The rear leg of our small helicopter needs a foot, 40 a year. It spreads the landing load on soft ground and must slide over grass without catching.

Take the point on the ground under the middle of the sole as datum. The leg arrives from ahead, sloping down and aft at 47.5 degrees to the ground. The centre of its end face is 20.5 mm ahead and 33 mm up. That face is square to the leg, 22 mm wide and 38 mm deep, with 10 mm corners. Two 9 mm holes that lighten the leg open in it, 11.5 mm either side of its middle along the depth. A 10 mm aluminium rod stands 14 mm out of its middle.

The worst landing puts 600 N on the sole. The foot stays on for the life of the leg. Expect wet grass, grit and stones.

Less its two open holes, the leg's end is about 620 mm² and would press into turf at 0.97 MPa. A sole of 40 x 100 mm with 19 mm corners brings the same 600 N down to 0.16 MPa.

The sole is a pad 7 mm thick with its edges rounded by 2 mm, so it rides over grass. Above it the body draws in through an instep, 28 x 62 mm, and ends in exactly the leg's own section. The joint is flush and nothing catches there.

A 10.2 mm bore, 15 mm deep, takes the rod. That is 1 mm deeper than the rod stands out, so the faces of foot and leg meet first, and epoxy holds both the rod and the face. The bore ends about 18 mm above the ground, well clear of wear on the sole.

The slanted socket and changing sections suit powder printing in PA12, which is tough enough for stones. It is painted.

CAD program (build123d, mm):

```python
"""Rear foot."""

import math
from functools import cache
from build123d import *

HUB_Z, NOSE_UP = 600, 3.5
KEEL = Pos(0, 0, HUB_Z) * Rot(-NOSE_UP, 0, 0) * Pos(0, 0, -HUB_Z)
X = Vector(1, 0, 0)
Z = Vector(0, 0, 1)
REAR_FOOT = (0, 460, 0)
REAR_LEG_AT = Vector(0, 210, 315)
REAR_RAKE = 44
REAR_LEG_L = 366
REAR_ANKLE = (22, 38, 10)
SPAR_D = 10


def spot(at, z_dir=Z, x_dir=None):
    return Plane(Vector(at), x_dir=x_dir, z_dir=z_dir).location


def boss(at, way, d, length, mode=Mode.ADD):
    """A cylinder from a point, or from each of a list of points."""
    with Locations(*[spot(p, way) for p in (at if isinstance(at, list) else [at])]):
        Cylinder(d / 2, length, align=(Align.CENTER, Align.CENTER, Align.MIN), mode=mode)


def hole(at, way, d, depth):
    boss(at, way, d, depth, Mode.SUBTRACT)


REAR_WAY = Vector(0, math.cos(math.radians(REAR_RAKE)), -math.sin(math.radians(REAR_RAKE)))


def leg_section(width, depth, corner=None):
    """An ellipse, or a rectangle if it has a corner radius."""
    if corner:
        RectangleRounded(width, depth, corner)
    else:
        Ellipse(width / 2, depth / 2)


def foot(sole, instep, ankle, size):
    """A flared foot from an oval sole, through an instep (place, section), up to the end of its leg."""
    with BuildPart() as shoe:
        with BuildSketch():
            leg_section(*sole)
        extrude(amount=7)
        fillet(shoe.edges().filter_by(Plane.XY), 2)
        with BuildSketch(Plane.XY.offset(7)):
            leg_section(*[size - less for size, less in zip(sole, (5, 5, 2.5))])
        with BuildSketch(instep[0]):
            leg_section(*instep[1])
        with BuildSketch(ankle):
            leg_section(*size)
        loft(ruled=True)
    return shoe.part


@cache
def make_rear_foot():
    ankle = Plane(Pos(REAR_FOOT).inverse() * KEEL * spot(REAR_LEG_AT + REAR_WAY * REAR_LEG_L, -REAR_WAY, X))
    with BuildPart() as shoe:
        add(foot((40, 100, 19), (Plane((0, -11, 12)), (28, 62, 12)), ankle, REAR_ANKLE))
        hole(ankle.offset(8).origin, -ankle.z_dir, SPAR_D + 0.2, 23)
    return shoe.part


result = make_rear_foot()
```
